A centrifugal fan makes the vacuum that holds a window cleaning robot to the glass. Needed: the housing round its wheel, open toward a lid. X and Y from the fan's axis, Z away from the glass, in mm.

- Wheel: 56 across, Z 18.0 to 27.2, 25,000 rpm, clockwise. Its intake neck, 24.6 across, reaches down to Z 16.2.
- Lid: closes on Z 30. Its locating lip reaches 1.2 down inside the housing's wall, with 0.15 play to the wall.
- Foam seal under the housing: ring of 54 to 62 across, pressing at Z 15.6.
- Air leaves toward -Y at Y -32, into a duct that is open from X 20.5 to 35.
- Four posts for 3 mm screws, tops at Z 28, on a radius of 41 at 60, 120, 240 and 285 degrees.
- Damp air at 2,600 Pa; UL 94 V-0.
- 50,000 a year.

The wheel throws air out all round, so the room about it widens toward the outlet. Four arcs, each 1.25 mm larger in radius than the last, open the gap from 2.3 mm at the tongue to 6.5 mm at the outlet. The tongue is rounded to about 3 mm. The outlet runs from X 20.9 to 34.5, inside the duct's width.

It is moulded in PC-ABS V0 with 1.8 mm walls, open toward the lid, so one plain core forms the whole spiral.

The inlet is 26 mm across, which leaves 0.7 mm round the turning neck. The floor's inner face at Z 17.4 clears the wheel by 0.6 mm. Both gaps leak, so I keep them small. The flat underside at Z 15.6 squeezes the foam seal. Four ears, 2 mm thick, rest on the posts and end flush with the lid's face.

CAD program (FreeCAD, mm):

```python
"""Fan case."""

import math
import FreeCAD as App
import Part
from FreeCAD import Vector

DRAFT = 0.6
WALL = 2.2
CLEAR_D = 3.4
LEAD_IN = 0.3
FOAM_GAP = 1.4
FLOOR_Z = 12
DECK_Z = FLOOR_Z + WALL
FAN_Z, FAN_TOP, FAN_T, FAN_LID_T, INLET_D = DECK_Z + FOAM_GAP, 30, 1.8, 2, 26
VOLUTE_R, VOLUTE_STEP, OUTLET_Y, TONGUE_X, TONGUE_R, FAN_PLAY = 30, 1.25, -32, 21, 3, 0.15
FAN_SCREW_R, FAN_SCREW_ANGLES = 41, (60, 120, 240, 285)
FAN_SCREWS = [(FAN_SCREW_R * math.cos(math.radians(a)), FAN_SCREW_R * math.sin(math.radians(a))) for a in FAN_SCREW_ANGLES]


def arc(center, radius, start, end):
    """An arc in a level plane, from one angle to another."""
    points = []
    for angle in (start, (start + end) / 2, end):
        a = math.radians(angle)
        points.append(center + Vector(radius * math.cos(a), radius * math.sin(a), 0))
    return Part.Arc(*points).toShape()


def pilot(d, z0, z1):
    """A hole from z0 to z1 with a lead-in at z0."""
    hole = Part.makeCylinder(d / 2, z1 - z0, Vector(0, 0, z0))
    return hole.fuse(Part.makeCone(d / 2 + LEAD_IN, d / 2, LEAD_IN, Vector(0, 0, z0)))


def slot(length, width, at=Vector(0, 0, 0)):
    x, y = (length - width) / 2, width / 2
    return Part.Face(Part.Wire([
        Part.makeLine(at + Vector(-x, -y, 0), at + Vector(x, -y, 0)),
        arc(at + Vector(x, 0, 0), y, -90, 90),
        Part.makeLine(at + Vector(x, y, 0), at + Vector(-x, y, 0)),
        arc(at + Vector(-x, 0, 0), y, 90, 270),
    ]))


def volute(grow, mouth, z):
    """A four-arc spiral that opens clockwise into an outlet toward -y."""
    s, r = VOLUTE_STEP / 2, VOLUTE_R + grow
    left, right = TONGUE_X - grow, 7 * s + r
    # The tongue's rounding touches the outlet wall and the first arc
    x = TONGUE_X - TONGUE_R
    y = -s - math.sqrt((VOLUTE_R + TONGUE_R) ** 2 - (x + s) ** 2)
    start = math.degrees(math.atan2(y + s, x + s))
    edges = [
        Part.makeLine(Vector(left, mouth, z), Vector(left, y, z)),
        arc(Vector(x, y, z), TONGUE_R - grow, 0, start + 180),
    ]
    for k, (cx, cy) in enumerate([(-s, -s), (-s, s), (s, s), (s, -s)]):
        end = -90 * (k + 1)
        edges.append(arc(Vector(cx, cy, z), r + k * VOLUTE_STEP, start, end))
        start = end
    edges.append(Part.makeLine(Vector(right, -s, z), Vector(right, mouth, z)))
    edges.append(Part.makeLine(Vector(right, mouth, z), Vector(left, mouth, z)))
    return Part.Wire(edges)


def drawn(grow, mouth, z0, z1, draft=DRAFT):
    """A volute at z0, drawn to z1 with draft."""
    inset = abs(z1 - z0) * math.tan(math.radians(draft))
    return Part.makeLoft([volute(grow, mouth, z0), volute(grow - inset, mouth + inset, z1)], True, True)


def fan_ears():
    ear = slot(20, 8, Vector(-6, 0, 0)).extrude(Vector(0, 0, -FAN_LID_T))
    ear = ear.cut(Part.makeCylinder(CLEAR_D / 2, FAN_LID_T + 2, Vector(0, 0, -FAN_LID_T - 1)))
    ears = []
    for (x, y), turn in zip(FAN_SCREWS, FAN_SCREW_ANGLES):
        place = App.Placement(Vector(x, y, FAN_TOP), App.Rotation(Vector(0, 0, 1), turn))
        ears.append(ear.transformed(place.toMatrix()))
    return ears


case = drawn(FAN_T + FAN_PLAY, OUTLET_Y, FAN_TOP, FAN_Z)
case = case.multiFuse(fan_ears()).removeSplitter()
case = case.cut(drawn(FAN_PLAY, OUTLET_Y - 3, FAN_TOP, FAN_Z + FAN_T))
case = case.cut(pilot(INLET_D, FAN_Z, FAN_Z + FAN_T))

result = case.removeSplitter()
Part.show(result)
```
